Carry heat from a mixer's 109 × 73 mm plate into 96 polypropylene wells. Origin: middle of that plate's top, y to the rear.

- Wells: 12 × 8 at 9 mm pitch, 7.8 mm outside, round-bottomed, liquid to 31 mm above their bottoms. They may be at 80 °C with the block at 100 °C. A gate pip hangs over the middle.
- Plastic frame: window 109.4 × 73.4 mm; bosses at (±53, ±47.4) and a seal land at height 6.8.
- Mixer's ledges: x ±42, y 38.5 to 40.5, tops 1.5 mm and 45° undersides 3.5 to 1.5 mm below the origin, 71 N each, between cheeks for 12 mm.
- Two 10 mm sprung pins, pressed in at (±40, -45), 60 N each.
- Lever: 3 mm radius eyes, 15.5 mm across both, on a 3 × 24 mm axle at y -39.7, height 1.5. Between the eyes sits a return spring, one leg of which presses up on the block at height 4.8, as far back as y -33.7.
- Sensor: 2 × 15 mm, from the rear.
- Circuit board: 56 × 11 mm, centred at y 47.4; keep clear.

Limit 600 g; 1,500 a year.

Copper would weigh about 1.7 kg, so I mill the block from 6061-T6, at about 0.51 kg. Casting draft would open the gap round the wells.

The pockets are 8.5 mm wide and 35.5 mm deep. That covers the liquid and leaves 0.35 mm a side, against 0.31 mm of difference in growth at the corner wells. They would leave 0.5 mm webs, so 3 mm slits, sawn both ways, remove these and leave 117 pins. The middle pin is 2 mm shorter for the pip.

The 6.8 mm flange has four corner lugs for the frame's screws, with a bay between the rear ones for the board. Two hooks under the rear lugs have 45° faces for the ledges and noses tapered 2 mm a side to find the cheeks. The front lugs take the sprung pins.

The lever's eyes turn in a 17 mm wide pocket. A cross-drilled axle hole would hit a sprung pin's bore, so the axle lies in a groove open from below, with a threaded hole for a keeper screw at each end of the axle.

The part in CadQuery (millimetres):

```python
"""Pin block."""

import cadquery as cq

SOLE_Z, FLANGE_Z = 12, 18.8  # heights over the bench, as is PIN_Z: the face that lies on the mixer's plate, drawn here at z = 0, and the gasket's seat
PIN_Z = 59
PITCH, COLUMNS, ROWS = 9, 12, 8
FIELD_L, FIELD_W, FIELD_R, BLOCK_H = 109, 73, 1, PIN_Z - SOLE_Z
POCKET_D, POCKET_DEPTH, LEAD_IN = 8.5, 35.5, 0.4  # play round the wells lets them spread further than the block when hot
POCKET_R = 4  # the wells stand on the pockets' rounded floors
SLIT_W, SLIT_DEPTH = 3, 34
GATE_RELIEF = 2  # the middle pin is shorter, to clear the gate pip between the wells
FLANGE_W = 3
FLANGE_T = FLANGE_Z - SOLE_Z
LUG_Y, BAY_X, APRON_Y, SCREW_HOLE = 52, 31, -46, 3.4  # corner lugs, a bay behind for the board, an apron in front for the axle
HOOK_X, HOOK_Y, HOOK_W, HOOK_T, HOOK_DROP = 42, 38.5, 12, 7, 5
HOOK_LIP, HOOK_NOSE, HOOK_TAPER, HOOK_R = 3.2, 1.5, 2, 1  # the tapered nose centres the block between the mixer's cheeks
CHEEK_GAP, CHEEK_Y, CHEEK_DEPTH, CHEEK_R = 17, -33, 4.8, 3.2  # the pocket for the lever's eyes and spring
GROOVE_W, GROOVE_DEPTH, GROOVE_END = 3.2, 3.05, 32.2  # the axle is laid into its long end and slid home
KEEPER_X, KEEPER_Y, KEEPER_THREAD = 13.4, -41.3, 2.5  # a screw stands at each end of the axle, and its washer shuts the groove
PLUNGER_X, PLUNGER_Y = 40, -45  # reamed 10 H8 for the side-thrust pins
SENSOR_BORE = 2.1
SENSOR_DEPTH = 21
FLANGE_SIZE = (FIELD_L + 2 * FLANGE_W, FIELD_W + 2 * FLANGE_W, FIELD_R + FLANGE_W)
FLANGE_X, FLANGE_Y, FLANGE_R = FLANGE_SIZE[0] / 2, FLANGE_SIZE[1] / 2, FLANGE_SIZE[2]
SENSOR_Z = SOLE_Z + FLANGE_T / 2
FLANGE_HALF = [(BAY_X, FLANGE_Y), (BAY_X, LUG_Y), (FLANGE_X, LUG_Y), (FLANGE_X, -LUG_Y), (BAY_X + LUG_Y + APRON_Y, -LUG_Y), (BAY_X, APRON_Y)]
HOOK_HALF = [(HOOK_W / 2, HOOK_Y + HOOK_T), (HOOK_W / 2, HOOK_Y + HOOK_T / 2), (HOOK_W / 2 - HOOK_TAPER, HOOK_Y)]
THROUGH = 30
BOSS_X = 53
BOSS_Y = 47.4
AXLE_Y = -39.7
SLEEVE_D = 10


def pair(x, y=0):
    """Two places, mirrored about the middle."""
    return [(-x, y), (x, y)]


def mirrored(half):
    """The corners of a symmetric outline, from those of its right half."""
    return half + [(-x, y) for x, y in reversed(half)]


def round_bottomed(d, height, corner, mouth):
    """A well or pocket that stands on its rounded bottom."""
    r = d / 2
    return (
        cq.Workplane("XZ")
        .moveTo(0, 0)
        .lineTo(r - corner, 0)
        .tangentArcPoint((corner, corner))
        .lineTo(r, height - mouth)
        .lineTo(r + mouth, height)
        .lineTo(0, height)
        .close()
        .revolve(360, (0, 0, 0), (0, 1, 0))
    )


def cheek_gap(y, height):
    """The round-cornered gap for the lever, open to the front from y."""
    return (
        cq.Workplane(origin=(0, y - THROUGH / 2, 0))
        .rect(CHEEK_GAP, THROUGH)
        .extrude(height)
        .edges("|Z")
        .fillet(CHEEK_R)
    )


pocket = round_bottomed(POCKET_D, POCKET_DEPTH, POCKET_R, LEAD_IN).intersect(
    cq.Workplane().box(PITCH - 0.1, PITCH - 0.1, POCKET_DEPTH, centered=(True, True, False))
)  # neighbouring lead-ins meet in the slits

flange = (
    cq.Workplane()
    .polyline(mirrored(FLANGE_HALF))
    .close()
    .extrude(FLANGE_T)
    .edges("|Z")
    .fillet(FLANGE_R)
    .rarray(2 * BOSS_X, 2 * BOSS_Y, 2, 2)
    .circle(SCREW_HOLE / 2)
    .cutBlind(FLANGE_T)
    .pushPoints(pair(PLUNGER_X, PLUNGER_Y))
    .circle(SLEEVE_D / 2)
    .cutBlind(FLANGE_T)
    .pushPoints(pair(KEEPER_X, KEEPER_Y))
    .circle(KEEPER_THREAD / 2)
    .cutBlind(FLANGE_T)
    .cut(cheek_gap(-FLANGE_Y, FLANGE_T))
)
field = cq.Workplane().rect(FIELD_L, FIELD_W).extrude(BLOCK_H).edges("|Z").fillet(FIELD_R)
block = flange.union(field)

# Rear hooks
lip = (
    cq.Workplane("YZ", origin=(0, HOOK_Y, HOOK_NOSE - HOOK_DROP))
    .polyline([(0, 0), (HOOK_LIP, HOOK_LIP), (0, HOOK_LIP)])
    .close()
    .extrude(HOOK_W, both=True)
)
hook = (
    cq.Workplane()
    .polyline(mirrored(HOOK_HALF))
    .close()
    .extrude(-HOOK_DROP)
    .edges("|Z")
    .fillet(HOOK_R)
    .cut(lip)
)
for x, y in pair(HOOK_X):
    block = block.union(hook.translate((x, y, 0)))

# The lever's pocket and the axle's groove
groove_r = GROOVE_W / 2
groove = (
    cq.Workplane()
    .moveTo(-KEEPER_X - groove_r, KEEPER_Y)
    .lineTo(-KEEPER_X - groove_r, AXLE_Y)
    .tangentArcPoint((groove_r, groove_r))
    .lineTo(GROOVE_END, AXLE_Y + groove_r)
    .threePointArc((GROOVE_END + groove_r, AXLE_Y), (GROOVE_END, KEEPER_Y))
    .lineTo(KEEPER_X + groove_r, KEEPER_Y)
    .threePointArc((KEEPER_X, KEEPER_Y - groove_r), (KEEPER_X - groove_r, KEEPER_Y))
    .lineTo(-KEEPER_X + groove_r, KEEPER_Y)
    .threePointArc((-KEEPER_X, KEEPER_Y - groove_r), (-KEEPER_X - groove_r, KEEPER_Y))
    .close()
    .extrude(GROOVE_DEPTH)
)
block = block.cut(cheek_gap(CHEEK_Y, CHEEK_DEPTH)).cut(groove)

sensor = (
    cq.Workplane("XZ", origin=(0, FLANGE_Y, SENSOR_Z - SOLE_Z))
    .circle(SENSOR_BORE / 2)
    .extrude(SENSOR_DEPTH)
)
block = block.cut(sensor)

# Slits and pockets, which leave the pins
top = (0, 0, BLOCK_H)
slits = (
    cq.Workplane(origin=top)
    .rarray(PITCH, PITCH, COLUMNS, 1)
    .rect(SLIT_W, FIELD_W)
    .extrude(-SLIT_DEPTH)
    .rarray(PITCH, PITCH, 1, ROWS)
    .rect(FIELD_L, SLIT_W)
    .extrude(-SLIT_DEPTH)
)
gate = cq.Workplane(origin=top).rect(PITCH, PITCH).extrude(-GATE_RELIEF)
wells = (
    cq.Workplane(origin=(0, 0, BLOCK_H - POCKET_DEPTH))
    .rarray(PITCH, PITCH, COLUMNS, ROWS)
    .eachpoint(lambda loc: pocket.val().moved(loc), useLocalCoordinates=True)
)

result = block.cut(slits).cut(gate).cut(wells)
```
